Between a robot's shoulder and its upper arm two joints meet at a right angle: the swing joint, lying fore and aft, and the roll joint along the arm. This part connects them and leads the cables round the corner. 40 a year.

Datum: where the two axes cross.
- Swing output: a 52 mm disc facing forward, 46 mm behind the datum and 2 mm proud of its fixed housing, with eight M3 threads on a 40 mm circle.
- From 43 mm back, the part turns in a 63 mm hole of a cover.
- Roll drive: a flat foot 34 mm below, 64 × 60 mm, with a 46 mm spigot 1.5 high and four M4 screws at ±27.5 fore and aft, ±24.5 across.
- Three cable looms enter along the swing axis, in a push-in rubber grommet for a 14 mm hole. Two leave along the roll axis; the third is plugged, inside this part, into a 7 mm socket that stands up from the roll drive, 16.5 mm behind that axis. They must be reachable, and tied down.
- Peak swing torque: 37 N m.

Two precise seats at right angles and a hollow middle make this a milled aluminium block. It is 60 mm across, with a 48 mm bore from the front that leaves 6 mm walls and room to bend the looms.

The bore ends in a floor 8 mm thick, which takes the eight screws of the swing output. A recess 1.5 mm deep centres the 52 mm disc. There the body narrows to a 58 mm neck, so it turns freely in the cover's hole.

The foot has four M4 threads. At 37 N m each loaded pair, 49 mm from the other, sees 37/0.049/2 = 380 N a screw. A recess 1.8 mm deep takes the spigot, so the drive seats on its flange alone.

A 14 mm hole brings the looms in, a 16 mm hole leads them down, and a 10 mm one passes the roll drive's socket. Side windows of 34 × 9 mm and small tie holes give access. Three M3 threads in front hold a closing plate.

The model, in CadQuery:

```python
"""Arm root. The origin is where the two axes cross; z points back along the swing axis, x down the arm.
UP, DOWN, BACK and RIGHT name the program's own z, -z, x and y, not the robot's."""

import cadquery as cq

ROOT_TIES = (-24, -15, 14, 23)
ROOT_R = 30
ROOT_FRONT = -32
ROOT_FOOT = 34
ROOT_BORE = 48
ROOT_SCREWS = ((-27, 0), (28, -11), (28, 11))
ROLL_WAY = 16.5
ROLL_SCREWS = (27.5, 24.5)
COUPLING_WAY = 10
ROLL_TUBE = 46
BIG = {"screws": 8, "start": 22.5, "face": 16, "output": 52, "out_pcd": 40}
RECESS = 1.5
A2_SEAT = 62
HARNESS_D = 14
UP = (0, 0, 1)
DOWN = (0, 0, -1)
BACK = (1, 0, 0)
RIGHT = (0, 1, 0)
PITCH = {2: 0.4, 3: 0.5, 4: 0.7, 5: 0.8, 6: 1, 8: 1.25}
CLEAR = {2: 2.4, 3: 3.4, 4: 4.5, 5: 5.5, 6: 6.6, 8: 9}


def rod(d, z0, z1):
    return cq.Workplane("XY", origin=(0, 0, z0)).circle(d / 2).extrude(z1 - z0)


def drill(places, d, depth):
    return places.circle(d / 2).extrude(-depth)


def tap(places, d, depth):
    """Blind threads: the core drill runs three pitches further."""
    return drill(places, d, depth).union(drill(places, d - PITCH[d], depth + 3 * PITCH[d]))


ROOT_FACE = A2_SEAT - BIG["face"]
ROOT_FLOOR = ROOT_FACE - 8

face = cq.Plane((0, 0, ROOT_FACE), BACK, UP)
front = cq.Plane((0, 0, ROOT_FRONT), BACK, DOWN)
foot = cq.Plane((ROOT_FOOT, 0, 0), RIGHT, BACK)

root = (
    cq.Workplane("XY", origin=(-ROOT_R, -ROOT_R, ROOT_FRONT))
    .box(ROOT_R + ROOT_FOOT, 2 * ROOT_R, ROOT_FACE - 6 - ROOT_FRONT, centered=False)
    .edges("|Z and <X").fillet(ROOT_R - 0.5)
    .edges("|Z and >X").fillet(2)
    .union(rod(2 * ROOT_R - 2, ROOT_FACE - 6, ROOT_FACE + RECESS))
    .cut(rod(BIG["output"], ROOT_FACE, ROOT_FACE + RECESS))
    .cut(rod(ROOT_BORE, ROOT_FRONT, ROOT_FLOOR))
    .cut(drill(cq.Workplane(face), HARNESS_D, 8))
    .cut(drill(cq.Workplane(face).polarArray(BIG["out_pcd"] / 2, BIG["start"], 360, BIG["screws"]), CLEAR[3], 8))
    .cut(tap(cq.Workplane(front).pushPoints(ROOT_SCREWS), 3, 8))
    .cut(drill(cq.Workplane(foot), ROLL_TUBE, RECESS + 0.3))  # the roll housing seats on its flange alone
    .cut(drill(cq.Workplane(foot), 16, ROOT_FOOT - 15))
    .cut(tap(cq.Workplane(foot).rarray(2 * ROLL_SCREWS[1], 2 * ROLL_SCREWS[0], 2, 2), 4, 12.5))
    .cut(drill(cq.Workplane(foot).pushPoints([(0, ROLL_WAY)]), COUPLING_WAY, ROOT_FOOT - 15))  # the roll drive's socket passes freely, and is plugged in the bore
)

# for the harness's ties
ties = drill(cq.Workplane("YZ", origin=(ROOT_R + 1, 0, 0)).pushPoints([(0, z) for z in ROOT_TIES]), 3.5, 9)
for angle in (-140, 140):
    root = root.cut(ties.rotate((0, 0, 0), (0, 0, 1), angle))

# a window on the harness
window = cq.Workplane("XZ").center(-8, 8).slot2D(34, 9, 90).extrude(ROOT_R, both=True)
root = root.cut(window)

result = root
```
